Needed: 2,000 covers a year for the gear end of a thin wing servo. Heights run from the joint face; x runs from the body's centre.

1. Output shaft at x -8.4, in a 5 x 9 x 2.5 ball bearing lying 5.1 to 7.6 high; at stall 158 N radial in mid-travel and 240 N at its ends. A 4.98 mm spline passes out above; the arm's hub starts at 8.3.
2. The cover holds two gear pins: 1.1 mm at x 2.7, top at 5.8, and 1.2 mm at x -2.55, top at 7.4 and loaded with 130 N. Gears and shims reach 2.45 and 5.05 on them.
3. Gears to clear: output wheel 8.94 mm across, up to 4.95; wheels of 8.04 mm on the pins, up to 2.2; a 3.87 mm pinion on the second pin, up to 4.95. Two motor screw heads, 2.5 mm across at x 7.7, y ±2.9, also stand in the room, up to 0.8.
4. The middle case, 30 x 10 mm with R1.4 corners, locates the cover by round pilots of 9.14 mm at x -8.4 (2.15 high) and 8.94 mm at x 8.4 (1 high).
5. Four M1.6 screws at x ±13.6, y ±3.6; heads 2.8 x 0.8 seat at 6.8.
6. Wing mounting: 3 mm holes through y at x ±18, 4 high; seats 1 mm off the mid-plane.
7. The wing pocket is 11 mm deep; no contact with its skins.

A 9 mm bearing in a 10 mm body leaves 0.5 mm of wall, and the output wheel's room, at 9.2 mm, leaves 0.4. I mill the cover from 6061-T6 bar. Bearing seat and both pin holes are cut in one set-up, because their spacing sets the last four meshes.

The seat is 8.992 mm for a light press. A relief 0.08 mm deep above it keeps the cover off the turning inner ring. The pin holes are 0.01 mm tight.

The main gear room is only 2.5 mm deep, so solid metal remains above it to grip the short pin over 3.3 mm. A channel 5 mm wide continues upwards for the tall pinion alone, and the long pin is gripped over 2.3 mm.

Corner recesses 1.2 mm deep sink the screw heads below the top. The ears are 2 mm thick on the mid-plane, as high as the cover, and 41.6 mm over both.

The model, in CadQuery:

```python
"""Top cover. It is built up from the joint face at z = 0; names ending in _Z count from the underside of the servo's lower case, 21.9 below that face."""

import cadquery as cq

CASE_L, CASE_W, CASE_R = 30, 10, 1.4
LOWER_H, MIDDLE_H, COVER_H = 14.4, 7.5, 8
SEAM_Z = LOWER_H + MIDDLE_H
EDGE = 0.2  # broken edges
LEAD_IN, FINE_LEAD_IN = 0.3, 0.1  # the fine one is for pin holes, gear bores and thin walls
LEAD_IN_SHIFT = 0.5  # a lead-in cut this far off centre runs out before the thin broad walls
EAR_SPAN, EAR_T, EAR_R, EAR_PITCH, MOUNT_D = 41.6, 2, 1.5, 36, 3
SCREW_X, SCREW_Y = 13.6, 3.6
SCREW_PLACES = [(sx * SCREW_X, sy * SCREW_Y) for sx in (-1, 1) for sy in (-1, 1)]
RECESS_DEPTH, RECESS_R = 1.2, 1.5  # the recess is rounded about its screw
SCREW_HOLE = 1.7
STAGES = [(7, 21, 0.8, 0.6), (8, 27, 0.8, 0.6), (9, 26, 0.85, 0.7), (9, 26, 0.85, 1.4), (10, 29, 0.85, 2.6)]
PINION_TEETH, WHEEL_TEETH, ADDENDUM, FACE = zip(*STAGES)
MODULE = 0.3  # the finest hob, for all stages
GEAR_GAP = 0.15  # between wheels
CENTRES = [MODULE * (pinion + wheel) / 2 for pinion, wheel in zip(PINION_TEETH, WHEEL_TEETH)]
OUTPUT_X = -8.4
PIN_B_X = OUTPUT_X + CENTRES[4]
PIN_A_X = PIN_B_X + CENTRES[3]
PIN_A_D = 1.1
PIN_A_L = 8
PIN_B_D = 1.2
PIN_B_L = 10
PIN_TIGHT = 0.01
SHIM_T = 0.1
END_FLOAT = 0.05
MOTOR_Z = 19.6
DECK_Z = MOTOR_Z + 0.65
STACK_A_Z = DECK_Z + SHIM_T + sum(face + GEAR_GAP for face in FACE[:4])
STACK_B_Z = STACK_A_Z + FACE[4]
CEILING_A_Z, CEILING_B_Z = STACK_A_Z + SHIM_T + END_FLOAT, STACK_B_Z + SHIM_T + END_FLOAT
GEAR_ROOM_W = 9
OUTPUT_ROOM_D = 9.2
PINION_ROOM_W = 5
PIN_A_Z, PIN_B_Z = MOTOR_Z + 0.1, MOTOR_Z - 0.3
COVER_PIN_HOLES = [(PIN_A_X, PIN_A_D - PIN_TIGHT, CEILING_A_Z, PIN_A_Z + PIN_A_L), (PIN_B_X, PIN_B_D - PIN_TIGHT, CEILING_B_Z, PIN_B_Z + PIN_B_L)]  # x, diameter, mouth, floor
SPLINE_HOLE_D = 5.4
UPPER_BEARING = (5, 9, 2.5)
RING_TIGHT = 0.008
COVER_SEAT_D = UPPER_BEARING[1] - RING_TIGHT
UPPER_BEARING_Z = CEILING_B_Z  # the output has the gears' end float, so the cover never loads the balls
SEAT_FLOOR_Z = UPPER_BEARING_Z + UPPER_BEARING[2]
RELIEF_D, RELIEF_H = 7, 0.08  # keeps the cover off the inner ring


def level(z):
    return cq.Workplane("XY", origin=(0, 0, z))


def obround(x0, x1, width):
    return level(0).center((x0 + x1) / 2, 0).slot2D(x1 - x0 + width, width)


def bore(body, x, y, diameter, z0, z1, lead_in=0):
    """Cuts a flat-bottomed bore from its mouth at z0 to z1."""
    body = body.cut(level(z0).center(x, y).circle(diameter / 2).extrude(z1 - z0))
    if lead_in:
        body = body.cut(
            cq.Workplane(obj=cq.Solid.makeCone(diameter / 2 + lead_in, diameter / 2, lead_in, cq.Vector(x, y, z0)))
        )
    return body


def end_lead_in(body, x, side, diameter, z, way):
    """Cuts a lead-in on one side, along x, of a bore whose mouth is at z and which runs up (way 1) or down (-1)."""
    radius = diameter / 2 - LEAD_IN_SHIFT
    cone = cq.Solid.makeCone(
        radius + LEAD_IN, radius, LEAD_IN, cq.Vector(x + side * LEAD_IN_SHIFT, 0, z), cq.Vector(0, 0, way)
    )
    return body.cut(cq.Workplane(obj=cone))


cover = (
    cq.Workplane("XY")
    .box(CASE_L, CASE_W, COVER_H, centered=(True, True, False))
    .edges("|Z").fillet(CASE_R)
    .faces(">Z").edges().chamfer(EDGE)
)
ears = (
    cq.Workplane("XY")
    .box(EAR_SPAN, EAR_T, COVER_H, centered=(True, True, False))
    .edges("|Y").fillet(EAR_R)
    .faces("<Y").workplane(origin=(0, 0, COVER_H / 2))
    .rarray(EAR_PITCH, 1, 2, 1)
    .hole(MOUNT_D)
    .faces("|Y").edges().chamfer(EDGE)
)
cover = cover.union(ears)

# recesses for the screw heads
recesses = (
    level(COVER_H)
    .rarray(CASE_L, CASE_W, 2, 2)
    .rect(CASE_L - 2 * (SCREW_X - RECESS_R), CASE_W - 2 * (SCREW_Y - RECESS_R))
    .extrude(-RECESS_DEPTH)
    .edges("|Z").fillet(RECESS_R)
)
cover = cover.cut(recesses)
for x, y in SCREW_PLACES:
    cover = bore(cover, x, y, SCREW_HOLE, 0, COVER_H)

# gear room, bearing seat and pin holes
cover = cover.cut(obround(OUTPUT_X, -OUTPUT_X, GEAR_ROOM_W).extrude(CEILING_A_Z - SEAM_Z))
seat_mouth, seat_floor = UPPER_BEARING_Z - SEAM_Z, SEAT_FLOOR_Z - SEAM_Z
cover = bore(cover, OUTPUT_X, 0, OUTPUT_ROOM_D, 0, seat_mouth)
cover = end_lead_in(cover, OUTPUT_X, -1, OUTPUT_ROOM_D, 0, 1)
cover = cover.cut(obround(OUTPUT_X, PIN_B_X, PINION_ROOM_W).extrude(seat_mouth))
cover = bore(cover, OUTPUT_X, 0, COVER_SEAT_D, seat_mouth, seat_floor, FINE_LEAD_IN)
cover = bore(cover, OUTPUT_X, 0, RELIEF_D, seat_floor, seat_floor + RELIEF_H)
cover = bore(cover, OUTPUT_X, 0, SPLINE_HOLE_D, seat_floor, COVER_H)
for x, diameter, mouth, floor in COVER_PIN_HOLES:
    cover = bore(cover, x, 0, diameter, mouth - SEAM_Z, floor - SEAM_Z, FINE_LEAD_IN)

result = cover
```
